- Sits between a lock screw and a hardened, ground rod, and passes on the clamping force without marking the rod.
- Datum: the rod's axis, horizontal. The rod is 8 mm across.
- Guide: a vertical 6.8 mm hole, centred on the rod and open down to it. From 5 mm above the axis upward it is threaded M8.
- Screw: M8 x 8 with a flat 5.5 mm point. It turns on the pad, presses with 5 kN and must end below the hole's mouth, 19 mm above the axis.
- The clamp is slackened whenever the rod's position is reset by hundredths of a millimetre.
- Each unit has two clamps, so 400 pads a year.

The pad has to be softer than the rod, yet carry 5 kN. Brass C360 does both and turns freely from bar.

A flat underside would touch the rod along a line. A saddle of 4 mm radius spreads the force over about 33 mm², or 150 MPa. The highest load is under the screw's 5.5 mm point: 5,000 / 23.8 = 210 MPa, which calls for bar in a drawn temper.

At 6.6 mm diameter the pad slides in the 6.8 mm hole with little room to tilt. Its sides reach 1.3 mm down past the rod's crown, so the rod keeps it from turning with the screw.

Above the crown it is 3 mm thick. That puts the screw's point 7 mm above the axis, 2 mm short of the end of the thread, and its top 4 mm below the mouth. The upper edge has a 0.3 mm chamfer.

The part in FreeCAD (millimetres):

```python
"""Clamp pad. The origin is the centre of its top face, 7 mm above the rod's axis, which runs along X."""

import FreeCAD as App
import Part
from FreeCAD import Vector

EDGE = 0.3
ROD_D = 8
PAD_D, PAD_T, SADDLE_DEPTH = 6.6, 3, 1.3
PAD_Z = ROD_D / 2 + PAD_T
REAR = Vector(1, 0, 0)

height = PAD_T + SADDLE_DEPTH
pad = Part.makeCylinder(PAD_D / 2, height, Vector(0, 0, -height))
top_edges = [e for e in pad.Edges if e.CenterOfMass.z > -EDGE]
pad = pad.makeChamfer(EDGE, top_edges)

rod = Part.makeCylinder(ROD_D / 2, 2 * PAD_D, Vector(-PAD_D, 0, -PAD_Z), REAR)
pad = pad.cut(rod)

result = pad
Part.show(result)
```
